- Fixes an oven thermostat behind a cooker's panel and holds the nut of its dial. Datum: the panel's rear face and the dial's axis; depths run rearward.
- Panel: 6-32 screws at (0, ±22.25), 20 mm hole on the axis.
- Dial nut: 10.5 mm spigot, staked over this part 0.5 in front of the datum. It must not turn.
- Cover: 0.8 sheet, front face at depth 21, slots 6.3 x 1.3 at (±19, 0); a permanent joint.
- Switch body between cover and panel: 36.4 wide, y from -37 to 22. The film on it has its front at depth 4 and needs holding down; the body's sides need steadying.
- Leads leave sideways at y = -25, ±4.
- A tooth sweeps a radius of 9.2 from depth 2.7 rearward.
- Loads: 100 N push along the axis, 1.5 N m about it.
- Steam and cleaning fluid reach it.
- Yearly need: 100,000.

Stainless 304 needs no coating, so the tapped threads keep their size in damp. It is 1 mm sheet, from a progressive die.

The shape is a cross. Two legs, 16 mm wide, run back to the cover and end in tenons; they stay well clear of the leads at y = -25. The other two arms step down 3 mm at their sides, so their undersides rest on the film at depth 4. Four lugs reach down beside the switch body.

Sheet of 1 mm is too thin for a 6-32 thread, so collars are drawn to 1.8 mm, with rounded mouths. The nut's hole has eight sides, 10.6 mm across, in a ring raised by 0.5 mm; staked metal fills its corners and can't turn.

With the screws acting as hinges, the 12.4 mm arm sees 50 x 12.75 / 2.07 = 308 MPa under the push. Annealed 304 yields from about 210 MPa, so the arm would then stay slightly bent. Clamping relieves this, and samples must confirm it. Two small lanced tabs carry no load.

The model, in FreeCAD:

```python
"""Bracket. The origin is on the dial's axis at the panel's rear face; z points forward, so depth 4 is z = -4.
Only cover_z and face_z count from the thermostat's back."""

import FreeCAD as App
import Part
from FreeCAD import Vector
from math import cos, pi, radians, sin, tan

cover_t = 0.8
cover_z = 25
face_z, bracket_t, bracket_w, bracket_l, leg_w = 46, 1, 39, 53, 16
arm_w, arm_fillet, step_h, step_angle, wing_w, wing_y, lug_w, lug_h = 12.4, 1.5, 3, 70, 34, 12, 4, 4.5
ring_h, ring_top, ring_foot = 0.5, 14.5, 16.5
mount_span = 44.5
mount_d = 3.505
mount_core = 2.85
mount_collar = 4.2
mount_h = 1.8
lance_l, lance_h, lance_slit = 3.3, 3.1, 0.1 * bracket_t
z_axis = Vector(0, 0, 1)
lances = [
    (App.Placement(Vector(-12.8, 0.4, 0), App.Rotation(z_axis, -90)), 3.5),
    (
        App.Placement(Vector(0, 0, 0), App.Rotation(z_axis, 157)) * App.Placement(Vector(9.8, 0, 0), App.Rotation()),
        2.6,
    ),
]  # place and width; they carry no load
tenon_w, tenon_head, tenon_h = 6, 8, 1
leg_x, leg_h = (bracket_w - bracket_t) / 2, face_z - cover_z
spigot_d = 10.5


def both_sides(half):
    return [(-x, y) for x, y in reversed(half)] + half


top_mid, wing_mid = -bracket_t / 2, -bracket_t / 2 - step_h
step_x = arm_w / 2 + 1.5 * bracket_t * tan(radians(step_angle / 2))
step_line = [(step_x, top_mid), (step_x + step_h / tan(radians(step_angle)), wing_mid)]
leg_line = both_sides([(leg_x, top_mid), (leg_x, -leg_h)])
wing_line = both_sides(step_line + [(wing_w / 2, wing_mid)])
lug_line = both_sides(step_line + [(leg_x, wing_mid), (leg_x, -step_h - lug_h)])
lance_line = [(-1, top_mid), (1.5 * bracket_t, top_mid), (1.5 * bracket_t, -lance_h)]
ring_line = [(0, top_mid + ring_h), (ring_top / 2, top_mid + ring_h), (ring_foot / 2, top_mid), (ring_foot / 2 + 0.7, top_mid)]


def strip(y, line, t, radius):
    """The section of bent sheet: its middle line, thickness and inside radius."""
    points = [Vector(x, y, z) for x, z in line]
    ways = [(b - a).normalize() for a, b in zip(points, points[1:])]

    # the ends of the straight runs and the middles of the bends, each with its direction
    stations = [(points[0], ways[0])]
    for corner, before, after in zip(points[1:-1], ways, ways[1:]):
        half_bend = before.getAngle(after) / 2
        setback = (radius + t / 2) * tan(half_bend)
        inset = (radius + t / 2) * (1 / cos(half_bend) - 1)
        stations += [
            (corner - before * setback, before),
            (corner + (after - before).normalize() * inset, (before + after).normalize()),
            (corner + after * setback, after),
        ]
    stations.append((points[-1], ways[-1]))

    left = [p + Vector(-w.z, 0, w.x) * (t / 2) for p, w in stations]
    right = [p - Vector(-w.z, 0, w.x) * (t / 2) for p, w in reversed(stations)]
    edges = []
    for side, following in ((left, right), (right, left)):
        edges.append(Part.makeLine(side[0], side[1]))
        for i in range(1, len(side) - 1, 3):
            edges.append(Part.Arc(*side[i:i + 3]).toShape())
            edges.append(Part.makeLine(side[i + 2], side[i + 3]))
        edges.append(Part.makeLine(side[-1], following[0]))
    return Part.Face(Part.Wire(edges))


def collar_seat():
    """The bracket's hole: the staked brass fills its corners, and can't turn."""
    r = (spigot_d + 0.1) / cos(pi / 8) / 2
    corners = [Vector(r * cos(i * pi / 4), r * sin(i * pi / 4), -bracket_t) for i in range(8)]
    seat = Part.Face(Part.makePolygon(corners + corners[:1])).extrude(Vector(0, 0, 2 * bracket_t))
    return seat.makeFillet(1, [e for e in seat.Edges if abs(e.CenterOfMass.z) < 1e-4])


staked = True
tapped = True

# lugs and wings
lug = strip(-wing_y, lug_line, bracket_t, bracket_t).extrude(Vector(0, -lug_w, 0))
wing = strip(-wing_y - lug_w, wing_line, bracket_t, bracket_t).extrude(
    Vector(0, -(bracket_l / 2 - wing_y - lug_w), 0)
)
end = lug.fuse(wing)

# arms and legs
arm = Part.makeBox(arm_w, 2 * wing_y, bracket_t, Vector(-arm_w / 2, -wing_y, -bracket_t))
legs = strip(-leg_w / 2, leg_line, bracket_t, bracket_t).extrude(Vector(0, leg_w, 0))
bracket = end.multiFuse([end.mirror(Vector(0, 0, 0), Vector(0, 1, 0)), arm, legs]).removeSplitter()
arm_corners = [
    e
    for e in bracket.Edges
    if abs(abs(e.CenterOfMass.x) - arm_w / 2) < 1e-4 and abs(abs(e.CenterOfMass.y) - leg_w / 2) < 1e-4
]
bracket = bracket.makeFillet(arm_fillet, arm_corners)

# tenons
width = tenon_head if staked else tenon_w
head_h = tenon_h * tenon_head / width
tenons = []
for x in (-leg_x, leg_x):
    left_x = x - bracket_t / 2
    tenons.append(Part.makeBox(bracket_t, tenon_w, cover_t, Vector(left_x, -tenon_w / 2, -leg_h - cover_t)))
    tenons.append(Part.makeBox(bracket_t, width, head_h, Vector(left_x, -width / 2, -leg_h - cover_t - head_h)))
bracket = bracket.multiFuse(tenons).removeSplitter()

# ring
ring = strip(0, ring_line, bracket_t, bracket_t).revolve(Vector(0, 0, 0), z_axis, 360)
bracket = bracket.cut(Part.makeCylinder(ring_line[-1][0], bracket_t, Vector(0, 0, -bracket_t)))
bracket = bracket.fuse(ring).removeSplitter().cut(collar_seat())

# mounts
mounts = [Vector(0, -mount_span / 2, -mount_h), Vector(0, mount_span / 2, -mount_h)]
for mount in mounts:
    bracket = bracket.fuse(Part.makeCylinder(mount_collar / 2, mount_h - bracket_t, mount))
    bracket = bracket.cut(Part.makeCylinder(mount_core / 2, mount_h, mount))
bracket = bracket.removeSplitter()
mouths = [
    e
    for e in bracket.Edges
    if isinstance(e.Curve, Part.Circle)
    and abs(e.Curve.Radius - mount_core / 2) < 1e-4
    and abs(e.Curve.Center.z) < 1e-4
]
bracket = bracket.makeFillet(0.8 * bracket_t, mouths)
if tapped:
    for mount in mounts:
        bracket = bracket.cut(Part.makeCylinder(mount_d / 2, mount_h, mount))

# lances
for place, width in lances:
    slot_w = width + 2 * lance_slit
    slot = Part.makeBox(lance_l, slot_w, bracket_t, Vector(0, -slot_w / 2, -bracket_t))
    lance = strip(-width / 2, lance_line, bracket_t, bracket_t).extrude(Vector(0, width, 0))
    slot.Placement = place
    lance.Placement = place
    bracket = bracket.cut(slot).fuse(lance).removeSplitter()

result = bracket
Part.show(result)
```
